- Needed: 400 a year, two on each carrier.
- Carries one end of a drop gate, at the end of a load bed, and holds it shut.
- Datum: the axis of the gate's lower tube, gate upright; x points into the bed, z up. The gate lies on the +y side of this cheek.
- Stands on a steel rail whose top is at z = -22 and whose end face is at x = 50. The rail is a tube, 50 wide, 40 high and 2.5 mm in the wall, and its end is open.
- Gate pivot: M10 shoulder screw at (26, -12).
- Stop pegs, 12 mm: (-30, -65) for the lowered gate, (22, 55) for the upright one.
- The gate's 10 mm spring bolt engages at (0, 80) and reaches 8 mm past the cheek's inner face. It must be pressed back by itself as the gate swings up from -x.
- Load at the bolt: 1,200 N along x, from cargo sliding on a slope.

One plate can hold pivot, pegs and bolt in their true places, because the laser cuts all the holes in one setting. I use 6 mm S235: it takes the M10 pivot thread, welds to the rail, and at the bolt sees only 1,200 / (10 x 6) = 20 MPa.

The foot is a jaw round the rail's end: it sits on the rail's top for 60 mm, passes down the end face and reaches 20 mm back under the rail, so that the welds resist tipping both ways. A plain step down the end face can't do that: the rail's end is open, and only the top wall's 2.5 mm can be welded there. The bolt's load, with a moment of 1,200 x (80 + 22) = 122,400 N mm, then hangs on that thin top wall alone. The jaw is welded above and below, and loads both walls along their length: the bottom one with 122,400 / 40 = 3,060 N, the top one with 3,060 + 1,200 = 4,260 N. With a 2 mm throat on both sides of the cheek, the welds see 3,060 / (2 x 20 x 2) = 38 MPa below and 4,260 / (2 x 60 x 2) = 18 MPa above. The lower jaw is 15.5 mm deep at its root and is pulled at its edge, which makes 4 x 3,060 / (6 x 15.5) = 132 MPa, against the 235 MPa at which S235 yields. The jaw opens 40.5 mm, 0.5 mm more than the rail's height, and is pushed on from the rail's end. Its toe is tapered, because the rear motors are drawn out beneath it. The bolt's hole is 11.5 mm, which gives the bolt 0.75 mm all round to find it.

For closing, the plate's outer edge continues as an ear, bent 22° away from the gate. It is 28 mm long, so its mouth stands 28 x sin 22° = 10.5 mm back, more than the bolt's 8 mm. The bolt travels on an arc and meets the ear from about z = 51 upward; the ear spans z = 44 to 95.

The part in FreeCAD (millimetres):

```python
"""Gate cheek left."""

import math
import FreeCAD as App
import Part
from FreeCAD import Vector

BED_Z = 290
GATE_GAP = 50
GATE_Z = 312
POST_FRONT = -21
POST_BACK = 16
GATE_PIVOT = (26, -12)
CHEEK_T = 6
PEG_D = 12
EAR_X = -20
EAR_L = 28
EAR_LEAN = 22
PEGS = ((-30, GATE_PIVOT[1] - GATE_PIVOT[0] + POST_FRONT - PEG_D / 2), (POST_BACK + PEG_D / 2, 55))
BOLT_Z = 80
BOLT_D = 10
TUBE = 40  # the rail's height
JAW_L, JAW_PLAY = 20, 0.5  # the foot reaches round the rail's open end, to be welded under it too


def sin(degrees):
    return math.sin(math.radians(degrees))


def cos(degrees):
    return math.cos(math.radians(degrees))


def bent(points, t):
    """The section of a sheet bent once to the left, t thick to the left of the points, with an inside radius of t."""
    start, bend, end = [Vector(*p) for p in points]
    before, after = (bend - start).normalize(), (end - bend).normalize()
    m, n = Vector(-before.y, before.x, 0), Vector(-after.y, after.x, 0)
    centre = bend + (m + n) * (2 * t / (1 + m.dot(n)))
    mid = (m + n).normalize()
    outer = [centre - v * (2 * t) for v in (m, mid, n)]
    inner = [centre - v * t for v in (n, mid, m)]
    edges = [
        Part.LineSegment(start, outer[0]).toShape(),
        Part.Arc(*outer).toShape(),
        Part.LineSegment(outer[2], end).toShape(),
        Part.LineSegment(end, end + n * t).toShape(),
        Part.LineSegment(end + n * t, inner[0]).toShape(),
        Part.Arc(*inner).toShape(),
        Part.LineSegment(inner[2], start + m * t).toShape(),
        Part.LineSegment(start + m * t, start).toShape(),
    ]
    return Part.Face(Part.Wire(edges))


side = -1

bed, (peg_x, peg_z), top, ear_z, root = BED_Z - GATE_Z, PEGS[0], BOLT_Z + 15, 44, EAR_X + 8
under = bed - TUBE - JAW_PLAY

outline = [(peg_x - 13, peg_z - 13), (GATE_GAP, peg_z - 13), (GATE_GAP + JAW_L, -70), (GATE_GAP + JAW_L, under), (GATE_GAP, under),
           (GATE_GAP, bed), (110, bed), (110, bed + 10), (38, 66), (14, top), (root, top),
           (root, -20), (peg_x - 13, peg_z + 10)]
profile = Part.makePolygon([Vector(x, 0, z) for x, z in outline + outline[:1]])
part = Part.Face(profile).extrude(Vector(0, CHEEK_T, 0))

ear = bent([(EAR_X - EAR_L * cos(EAR_LEAN), EAR_L * sin(EAR_LEAN), 0), (EAR_X, 0, 0), (root, 0, 0)], CHEEK_T)
ear.translate(Vector(0, 0, ear_z))
part = part.fuse(ear.extrude(Vector(0, 0, top - ear_z))).removeSplitter()

holes = [(GATE_PIVOT, 10 / 2), ((0, BOLT_Z), BOLT_D / 2 + 0.75)]
holes += [(peg, PEG_D / 2 + 0.1) for peg in PEGS]
for (x, z), radius in holes:
    part = part.cut(Part.makeCylinder(radius, CHEEK_T + 2, Vector(x, -1, z), Vector(0, 1, 0)))

if side < 0:
    part = part.mirror(Vector(0, 0, 0), Vector(0, 1, 0))

result = part
Part.show(result)
```
